Three identical plates on each lifting machine show its rating and instructions. Two sit one above the other on the flat side of an 80 mm high beam, with their fixing lines 40 mm apart and 20 mm from the beam's edges; the third sits on a sheet-metal door. Every place offers two M4 threads, 72 mm apart on a level line, for button-head screws with heads 7.6 mm across. The plates carry no load, but must survive wiping and damp indoor air for the machine's life. 180 are needed a year.

The stacked pair on the beam limits the height. At 28 mm, two plates leave 12 mm between them and 6 mm to the beam's edges. A length of 84 mm puts the holes 6 mm from the ends, so the screw heads stay 2.2 mm inside the outline. Between the heads, 64 mm remains for text.

I laser-cut it from 1 mm 5052 sheet, which lies flat under two screws. Holes of 4.5 mm allow for scatter in the threads, and 2 mm corner radii keep cloths and fingers from catching. Tumbling takes off the burr, and bare 5052 stands up to damp and wiping. A blank plate would show neither rating nor instructions, so three lines are engraved 0.2 mm deep after tumbling, and wiping can't wear them away. They give the limits of 170 kg and 8 bar, keep everyone out from under the load, and say that releasing it takes two hands. In letters 4.8 mm high, the longest line takes 58.7 mm of the 64 mm between the heads.

The model, in FreeCAD:

```python
"""Rating plate."""

import math

import FreeCAD as App
import Part
from FreeCAD import Vector

CLEAR = {4: 4.5, 5: 5.5, 6: 6.6, 8: 9, 10: 11, 12: 13.5, 20: 21, 25: 25.5}  # ISO 273
PLATE = (84, 28, 1)
PLATE_PITCH = 72
TEXT = {8: "MAX 170 KG 8 BAR", 0: "NO ONE UNDER LOAD", -8: "2 HANDS TO RELEASE"}  # by the height of each line's middle
LETTER_GRID, CUT_W, CUT_DEPTH = (1.1, 2.2), 0.4, 0.2
LETTERS = {  # the engraver's paths over nine points, numbered like a keyboard's number pad
    "A": "1793 46", "B": "179531 45", "D": "178621", "E": "9713 45", "G": "971365", "H": "71 46 93", "K": "71 943",
    "L": "713", "M": "17593", "N": "1739", "O": "17931", "R": "179643", "S": "974631", "T": "79 82", "U": "7139",
    "X": "73 91", "0": "17931", "1": "482", "2": "796413", "7": "792", "8": "17931 46",
}
UP = Vector(0, 0, 1)


def pair(half):
    return (-half, half)


def text_cuts():
    """The text's straight cuts."""
    (du, dv), cuts = LETTER_GRID, []
    for v, line in TEXT.items():
        for n, letter in enumerate(line):
            left = 3 * n - (3 * len(line) - 1) / 2
            for path in LETTERS.get(letter, "").split():
                points = [((left + (int(k) - 1) % 3) * du, v + ((int(k) - 1) // 3 - 1) * dv) for k in path]
                for (x1, y1), (x2, y2) in zip(points, points[1:]):
                    length = math.hypot(x2 - x1, y2 - y1)
                    corner = Vector(x1 - CUT_W / 2, y1 - CUT_W / 2, PLATE[2] - CUT_DEPTH)
                    cut = Part.makeBox(length + CUT_W, CUT_W, CUT_DEPTH, corner)
                    cut.rotate(Vector(x1, y1, 0), UP, math.degrees(math.atan2(y2 - y1, x2 - x1)))
                    cuts.append(cut)
    return cuts


plate = Part.makeBox(*PLATE, Vector(-PLATE[0] / 2, -PLATE[1] / 2, 0))
corners = [e for e in plate.Edges if abs(e.CenterOfMass.z - PLATE[2] / 2) < 0.01]
plate = plate.makeFillet(2, corners)
for u in pair(PLATE_PITCH / 2):
    plate = plate.cut(Part.makeCylinder(CLEAR[4] / 2, PLATE[2], Vector(u, 0, 0)))

# rating and instructions, engraved after tumbling
cuts = text_cuts()
text = cuts[0].multiFuse(cuts[1:]).removeSplitter()

result = plate.cut(text).removeSplitter()
Part.show(result)
```
